- Drives a loaded robot carriage along a straight-toothed rack of module 4, 20°.
- Datum: z = 0 at the shoulder of the gearbox's output shaft, z downward. The axis is 48 mm from the rack's pitch line.
- Shaft: spline DIN 5480 40 × 2 × 30 × 18, a sliding fit, ending at z = 59; shoulder 50 mm in diameter. An M12 screw with a 52 mm washer clamps from below at z = 60.
- Rack: from z = 22 to 62.
- A fixed sheet cover reaches to 40 mm from the axis at z = 12 to 15.
- Torque: 497 Nm at peak acceleration, 816 Nm under the brake, in both directions. 288 rpm at most.
- Backlash is set by moving the gearbox. Teeth are greased; some dust gets in.
- The maker can't grind tooth flanks. 200 a year.

A 48 mm pitch radius at module 4 means 24 teeth. They are 36 mm wide and run from z = 24 to 60, 2 mm inside the rack at each side. Peak force is 497 / 0.048 = 10.4 kN, or about 216 MPa at the root with a form factor of 3. Under the brake it is about 354 MPa. Case-hardened 16MnCr5 carries that and resists wear from dust.

Above the teeth, a 64 mm hub reaches up to the shaft's shoulder and passes the sheet cover with 8 mm to spare. The total length of 60 mm is 1 mm more than the spline, so the end screw clamps the hub and not the shaft. The spline runs the full length; at peak it bears about 15 MPa if all teeth share the load evenly, and about 25 MPa allowing for uneven teeth. Retaining compound fills its play.

The blank is turned, broached and hobbed, then hardened. Bore and end faces are ground; the flanks stay as hobbed.

The part in CadQuery (millimetres):

```python
"""Pinion. z = 0 is its lower end, 60 mm below the shaft's shoulder, and z points up. The spline bears about 25 MPa at the motor's peak torque and 40 MPa under the brake."""

import math
import cadquery as cq

MODULE, PRESSURE, BACKLASH = 4, 20, 0.08
TOOTH_PITCH = math.pi * MODULE
DEDENDUM = 1.25 * MODULE
PINION_TEETH, PINION_W, PINION_L, HUB_D = 24, 36, 60, 64
SHAFT_D, SPLINE_TEETH, SPLINE_MINOR, SPLINE_W, SPLINE_ANGLE, SPLINE_R = 40, 18, 36, 4.1, 30, 0.5  # DIN 5480 40 x 2 x 30 x 18, on the gearbox's shaft


def polar(r, angle):
    return r * math.cos(angle), r * math.sin(angle)


def gear_outline(teeth, backlash):
    """Involute teeth, the first on the x axis."""
    pitch = MODULE * teeth / 2
    base, root, tip = pitch * math.cos(math.radians(PRESSURE)), pitch - DEDENDUM, pitch + MODULE

    def half_tooth(r):
        """Half the angle that a tooth takes up at radius r."""
        angle, working = math.acos(min(base / r, 1)), math.radians(PRESSURE)
        return (TOOTH_PITCH - 2 * backlash) / 4 / pitch + math.tan(working) - working - math.tan(angle) + angle

    radii, step = [base + (tip - base) * (k / 5) ** 1.5 for k in range(6)], 2 * math.pi / teeth
    foot = half_tooth(base) + 1.5 / root  # where the root's fillet ends
    middle = half_tooth(base) + 0.5 / root
    sketch = cq.Workplane("XY")
    for k in range(teeth):
        mid = k * step
        rise, fall = ([polar(r, mid + s * half_tooth(r)) for r in radii] for s in (-1, 1))
        start = polar(root, mid - foot)
        sketch = sketch.lineTo(*start) if k else sketch.moveTo(*start)
        sketch = (
            sketch.threePointArc(polar(root + 0.55, mid - middle), rise[0])
            .spline(rise[1:], includeCurrent=True)
            .threePointArc(polar(tip, mid), fall[-1])
            .spline(fall[-2::-1], includeCurrent=True)
            .threePointArc(polar(root + 0.55, mid + middle), polar(root, mid + foot))
        )
    return sketch.close()


def spline_outline(tip):
    """Corners of the spline's teeth. The flanks are drawn straight; the broach cuts them as DIN 5480's involutes."""
    slope, root = math.tan(math.radians(SPLINE_ANGLE)), SPLINE_MINOR / 2 - 0.5
    tooth = [(r, s * (SPLINE_W / 2 - (r - SPLINE_MINOR / 2) * slope)) for s, r in ((-1, root), (-1, tip), (1, tip), (1, root))]
    return [polar(math.hypot(x, y), math.atan2(y, x) + 2 * math.pi * k / SPLINE_TEETH) for k in range(SPLINE_TEETH) for x, y in tooth]


hub = (
    cq.Workplane("XZ")
    .polyline([(0, PINION_W), (HUB_D / 2 + 1, PINION_W), (HUB_D / 2, PINION_W + 1), (HUB_D / 2, PINION_L - 1), (HUB_D / 2 - 1, PINION_L), (0, PINION_L)])
    .close()
    .revolve(360, (0, 0, 0), (0, 1, 0))
)

spline = (
    cq.Workplane("XY")
    .polyline(spline_outline(SHAFT_D / 2))
    .close()
    .extrude(PINION_L)
    .edges("|Z")
    .filter(lambda e: math.hypot(e.Center().x, e.Center().y) > SHAFT_D / 2 - 1)
    .fillet(SPLINE_R)
)

# It slides on wet with anaerobic retaining compound, which fills the flanks' play; the end screw clamps the hub against the shaft's shoulder.
result = (
    gear_outline(PINION_TEETH, BACKLASH)
    .extrude(PINION_W)
    .union(hub)
    .faces(">Z")
    .workplane(origin=(0, 0, PINION_L))
    .cskHole(SPLINE_MINOR, SHAFT_D + 2, 90)
    .cut(spline)
)
```
